Inside a drone's motor pod, one piece has to hold the rotor motor above and its speed controller below. All positions are from the rotor axis, with y across the arm.

The motor stands on a flat base, 62 mm across, with four M4 threads on a 40 mm circle at 45° to the arm; its screws come from below. The pod offers four towers, 9.6 mm wide, at radius 44 mm on the same diagonals, with M3 screws from below. The pod's wall is at radius 49.5 mm, with an R1.2 blend at the towers' tops. The controller has two feet at y ±32 mm, each 9 mm square, and takes M3 screws from below.

The rotor pulls up with 82 N and twists with 3.6 N m at most. The controller is cooled by air from above, so don't shut the pod. It is damp. Quantity: 360 a year.

Everything mounts on one level, so a flat plate will do: 6061-T6, 4 mm thick, laser-cut and then tapped.

A 52 mm disc carries the motor through four 4.5 mm holes. Four arms, 10 mm wide, run out along the diagonals to the towers. They end at 48.5 mm, at the foot of the pod's blend. Each lifts 82 / 4 = 20.5 N, and from the tower to the disc's edge is 18 mm, so an arm sees 20.5 × 18 / 26.7 = 14 MPa. The twist adds 3.6 / (4 × 0.044) = 20 N sideways on each tower.

So strength doesn't set the thickness; the threads do. All screws for pod and controller come from below, so the plate itself is tapped M3, and 4 mm gives eight turns. A cross strip, 9 mm wide, carries the controller's two threads.

Between the arms the plate is open, and air passes down to the controller. The centre has a 22 mm hole.

The model, in build123d:

```python
"""Motor plate."""

from build123d import *

clearance_hole = {2: 2.4, 2.5: 2.9, 3: 3.4, 4: 4.5, 5: 5.5}
tower_radius = 44
mount_d = 52
mount_thick = 4
mount_arm = 10
mount_reach = 48.5
motor_bolt_circle = 40
esc_pitch = 64

with BuildPart() as plate:
    with BuildSketch():
        Circle(mount_d / 2)
        for angle in (45, 135):
            SlotOverall(2 * mount_reach, mount_arm, rotation=angle)
        SlotCenterToCenter(esc_pitch, 9, rotation=90)
        Circle(11, mode=Mode.SUBTRACT)
    extrude(amount=mount_thick)
    with PolarLocations(motor_bolt_circle / 2, 4, 45):
        Hole(clearance_hole[4] / 2)
    with PolarLocations(tower_radius, 4, 45):
        Hole(1.5)
    with GridLocations(0, esc_pitch, 1, 2):
        Hole(1.5)

result = plate.part
```
